- Job: form one long side of a transformer tank's flange, on which the bolted cover seals.
- Datum: the tank's centre; x along the side, y outward.
- The 8 mm tank wall ends under the rim, its outer face at y = 420.
- The cover is 2280 long and its edge lies at y = 500. Nineteen M16 bolts stand at y = 470, 122.5 apart, the middle one at x = 0.
- On top lie a gasket from y = 416 to 441 and a steel stop bar from 447 to 497.
- Core and coils, lowered through the mouth, reach y = 390 and need 15 mm of clearance.
- Two lifting hooks are welded underneath at x = ±912, each for 30 kN at y = 466. Each is also welded, over a height of 276 mm, to a pad on the wall, whose face lies at y = 428.
- Pressure under the cover lifts each bolt with about 1.2 kN.
- Outdoors, painted after welding; 400 a year.

The rim must bridge from the wall to the bolts, give the gasket a flat seat and leave the mouth free. A width of 90 mm does this: it runs from y = 410, which leaves 20 mm beside the core's fittings, to the cover's edge at 500.

That is a plain rectangle, so I saw it from S235 flat bar, 2280 x 90 x 15, and weld it on the wall. No bending or face machining is needed.

Nineteen clearance holes of 18 mm are drilled in a jig, because they must match the cover and the stop bar. Their row lies 15 mm outside the bar's centre line, which keeps the bolts clear of the gasket and the nuts clear of the wall.

The pressure acts at 50 mm from wall to bolt: 1,200 × 50 / (122.5 × 15² / 6) = 13 MPa. For this load the 15 mm is ample; it also keeps the rim stiff between the bolts.

The hooks' 30 kN goes into the wall through their pads. Two welds of 4 mm throat along a hook's 276 mm see 30,000 / (2 × 4 × 276) = 14 MPa in shear and 30,000 × 38 / (2 × 4 × 276² / 6) = 11 MPa in bending, so the rim needn't carry it.

The part in build123d (millimetres):

```python
"""Side rim, drawn about the middle of its underside; outward is -y here, so the bolt row lies at y = -15."""

from build123d import *

CLEAR = {5: 5.5, 6: 6.6, 8: 9, 10: 11, 12: 14, 16: 18, 20: 22, 24: 26}
TANK_L = 2120
TANK_W = 840
RIM_W = 90
RIM_T = 15
RIM_OUT = 80
COVER_L = TANK_L + 2 * RIM_OUT
COVER_W = TANK_W + 2 * RIM_OUT
BOLT_PITCH_X, BOLT_PITCH_Y = 122.5, 117.5
BOLTS_X = [k * BOLT_PITCH_X for k in range(-9, 10)]
BOLTS_Y = [k * BOLT_PITCH_Y for k in range(-4, 5)]
SIDE_RIM_HOLES = [(x, (COVER_W - RIM_W) / 2 - BOLTS_Y[-1]) for x in BOLTS_X]


def sized(points, d):
    return [(x, y, d) for x, y in points]


def flat(outline, t, holes=()):
    """An outline with holes (x, y, d), t thick from z = 0."""
    with BuildPart() as part:
        with BuildSketch():
            add(outline)
            for size in sorted({d for _, _, d in holes}):
                with Locations(*[(x, y) for x, y, d in holes if d == size]):
                    Circle(size / 2, mode=Mode.SUBTRACT)
        extrude(amount=t, dir=(0, 0, 1))
    return part.part


length = COVER_L
width = RIM_W
t = RIM_T
holes = sized(SIDE_RIM_HOLES, CLEAR[16])
corner = 0

with BuildSketch() as outline:
    Rectangle(length, width)
    if corner:
        fillet(outline.vertices(), corner)

result = flat(outline.sketch, t, holes)
```
